We need 80 a year of a socket that joins the end of a carbon cross tube to a drone's pylon and can be undone with one bolt. All distances are from the middle of the pylon's 4 mm aluminium frame, along the tube. The frame has a 29.2 mm hole for the socket, which is bonded in. The tube is 25 in diameter with its outer ply of glass, enters from the hull side, and carries an end plug tapped M6 whose face stops 7 beyond the middle. The bolt is an M6 × 16 cap screw, driven from outboard, and its head mustn't stand out of the pylon, whose skin lies about 20 out on each side and has a 29.4 mm hole there, in which the socket is bonded too. Worst loads are 22 N·m of bending and 305 N across the tube, in salt spray.

Everything about this joint is round, so it is turned from 6061 aluminium bar, in two chuckings. Anodising guards it against salt. It is too thin and too easily scratched to be trusted against the carbon tube: the tube's outer ply of glass keeps carbon and aluminium apart, and tube and bolt go in with barrier paste.

The sleeve is 40 long and 29 across. Its 25.2 bore gives the tube 0.2 of play, and a 1 mm lead-in guides it home. The bore is 27 deep; over the 25 mm or so that grip, 22 N·m presses with about 6 × 22,000 / (25 × 25²) = 8 MPa at the ends, which is light for both materials.

A 3 mm web closes the bore. The plug's face is pulled against it by the bolt, so the joint has no slack lengthwise. Beyond the web, a recess 10 deep hides the 6 mm screw head. A 32 mm collar, 2 thick, rests on the frame's outboard face and fixes the depth while the adhesive sets.

The part in CadQuery (millimetres):

```python
"""Pylon sleeve. Takes a cross tube's end from -z; the bolt sits in the recess at +z."""

import cadquery as cq

SLEEVE_D, SLEEVE_L, SLEEVE_RECESS, SLEEVE_WEB, SLEEVE_COLLAR = 29, 40, 10, 3, 32
SLEEVE_BORE, SLEEVE_LEAD_IN = 25.2, 1
PYLON_X = 425
PLATE = 4
TUBE_END = PYLON_X + SLEEVE_L / 2 - SLEEVE_RECESS - SLEEVE_WEB


def turned(*points):
    """A body about z from the corners (radius, z) of its half section."""
    return cq.Workplane("XZ").polyline(points).close().revolve(360, (0, 0), (0, 1))


r, bore, end = SLEEVE_D / 2, SLEEVE_BORE / 2, SLEEVE_L / 2
body = turned((0, -end), (r - 0.5, -end), (r, 0.5 - end), (r, PLATE / 2), (SLEEVE_COLLAR / 2, PLATE / 2), (SLEEVE_COLLAR / 2, PLATE / 2 + 2), (r, PLATE / 2 + 2),
              (r, end - 0.5), (r - 0.5, end), (0, end))
tube = turned((0, -end), (bore + 0.6, -end), (bore, SLEEVE_LEAD_IN - end), (bore, TUBE_END - PYLON_X), (0, TUBE_END - PYLON_X))

result = (
    body.cut(tube)
    .faces(">Z")
    .workplane(origin=(0, 0, end))
    .cboreHole(2 * 3.3, SLEEVE_BORE, SLEEVE_RECESS)
)
```
